A toothed belt, 10 mm wide, runs from a 40-tooth driven pulley to this free-turning wheel and back; each of a measuring machine's three axes has one, 900 a year in all. The belt's pitch is 2 mm, and its tooth tips lie 0.95 mm inside the pitch line. Both strands must run parallel, at the driven pulley's pitch radius of 12.73 mm.

The wheel turns on two ball bearings, 8 x 16 x 5 mm, side by side on a fixed pin. Measured from the bearings' inner end face, the belt's middle is 3.5 mm outwards. Each strand pulls with up to 130 N, and the belt runs at 250 mm/s in both directions. It must not wander off.

The wheel only turns the belt round, so it needs no teeth of its own. The tooth tips run on a smooth face of 2 x (12.73 - 0.95) = 23.56 mm. That puts the pitch line at the driven pulley's radius and keeps the strands parallel.

Two flanges, 28 mm in diameter and 1 mm thick, leave 11 mm for the 10 mm belt. Overall width is 13 mm.

I turn it from 6061 aluminium, with rim, running face and bearing seat cut in one chucking so that they run true to each other. The bore is 15.99 mm, a light press on the bearings' outer rings, and 10 mm deep. It stops at a shoulder with a 14 mm hole, which touches only the outer ring. The belt loads the wheel with 260 N, and 3.8 mm of wall under the running face is ample for that.

CAD program (CadQuery, mm):

```python
"""Idler: z = 0 is the wheel's inner face, 3 mm inwards of the bearings' inner end face; +z points outwards."""

import math
import cadquery as cq

PITCH = 2
DRIVE_TEETH = 40
PITCH_DEPTH = 0.254
TOOTH_H = 0.7
LEAD_IN = 0.5


def pitch_radius(teeth):
    return teeth * PITCH / (2 * math.pi)


BEARING_PRESS = 0.01
FLANGE = 1
IDLER_D = round(2 * (pitch_radius(DRIVE_TEETH) - PITCH_DEPTH - TOOTH_H), 2)
IDLER_BORE, IDLER_BEARING_W, IDLER_W, IDLER_RIM = 16, 5, 13, 28  # two 688 bearings

bore = IDLER_BORE - BEARING_PRESS
idler = (
    cq.Workplane("XY")
    .circle(IDLER_RIM / 2)
    .extrude(FLANGE)
    .faces(">Z")
    .workplane()
    .circle(IDLER_D / 2)
    .extrude(IDLER_W - 2 * FLANGE)
    .faces(">Z")
    .workplane()
    .circle(IDLER_RIM / 2)
    .extrude(FLANGE)
    .faces(">Z")
    .workplane()
    .cboreHole(14, bore, 2 * IDLER_BEARING_W)
    .faces(">Z")
    .edges(cq.selectors.RadiusNthSelector(0))
    .chamfer(LEAD_IN)
)

result = idler
```
